A robot arm's hollow foot is bolted to a table, and its underside needs a removable lid that keeps dust and splashes (IP54) off the wiring. Measured up from the mounting plane, the lid's recess is 120.6 mm in diameter and 3.5 mm deep, round an opening of 100 mm. In the recess floor lie a 1.5 mm thick O-ring, in a groove 1.2 mm deep that reaches out to 103.4 mm diameter, and four M3 threads, 6 mm deep, on a 110 mm circle. Nothing may stand below the mounting plane, and the only load is the O-ring's squeeze; 1,500 are needed a year.

This is a flat lid with almost no load, so I cut it from 5052 sheet by laser, then drill and countersink it. No bends are needed. At 3 mm thick it lies 0.5 mm behind the mounting plane, so the foot and not the lid bears on the table. Its 120 mm diameter leaves 0.3 mm all round in the recess.

The screw heads must not stand out either. The four 3.4 mm holes get 6.8 mm countersinks, which are 1.7 mm deep and leave 1.3 mm of straight hole under them. On the sealing side the holes begin 1.6 mm outside the O-ring's groove, so the screws need no seal of their own. The sheet lies flat on the recess floor and presses the O-ring from 1.5 to 1.2 mm.

The part in CadQuery (millimetres):

```python
"""Foot cover, drawn upside down: z = 0 is its sealing face, 3.5 mm above the mounting plane, and z runs down toward the table."""

import cadquery as cq

CLEAR = {3: 3.4}
COVER_D, COVER, COVER_CIRCLE = 120, 3, 110

SINK = 6.8  # countersink for ISO 10642 M3

result = (
    cq.Workplane("XY")
    .circle(COVER_D / 2)
    .extrude(COVER)
    .faces(">Z")
    .workplane(origin=(0, 0, COVER))
    .polarArray(COVER_CIRCLE / 2, 22.5, 360, 4)
    .cskHole(CLEAR[3], SINK, 90)
)
```
